Two floats, one at each side, give a pool robot lift high up in its nose so that it stays upright under water. Each must give at least 65 g of net lift at 5 m depth. It goes onto two horizontal pegs, 32 mm apart, 7.6 mm thick at their free ends and 8.1 mm at 24 mm from them. Taking the point midway between the free ends as datum, there is room for 31 mm to each side, 30 up, 32 down, 26 toward the pegs' roots and 10 past their ends. Nothing else may be needed to hold it. 60,000 a year.

Lift is volume, so the block fills most of its room: 58 × 56 × 28 mm, about 85 cm³. At 0.1 g/cm³ it weighs 8.5 g and lifts about 76 g. Open foam would soak up water, so it is closed-cell foam, expanded in a shut mould. That gives the block a skin and its holes in one step. Its sides taper by 1.5° to leave the mould.

The two holes taper along with the pegs and are about 0.4 mm smaller all the way. The foam grips over the pegs' length, so it needs neither glue nor screws. Two pegs also keep it from turning into its neighbours. The corners are rounded to 6 mm. How much lift the foam loses under pressure at 5 m is still to be tested; 11 g are in hand.

The model, in CadQuery:

```python
"""Top float. z = 0 is its face toward the pegs' roots, 24 mm from the brief's datum; z runs toward the pegs' free ends, and y down."""

import cadquery as cq

RIB_DRAFT = 0.6
TOP_FLOAT_DEEP = 28
TOP_FLOAT_PEGS = (-16, 16)

outline = cq.Sketch().rect(58, 56).vertices().fillet(6)
block = cq.Workplane("XY").placeSketch(outline).extrude(TOP_FLOAT_DEEP, taper=1.5)

posts = (
    cq.Workplane("XY")
    .workplane(offset=-1)
    .pushPoints([(x, 0) for x in TOP_FLOAT_PEGS])
    .circle(7.7 / 2)
    .extrude(TOP_FLOAT_DEEP + 2, taper=RIB_DRAFT)
)

result = block.cut(posts)
```
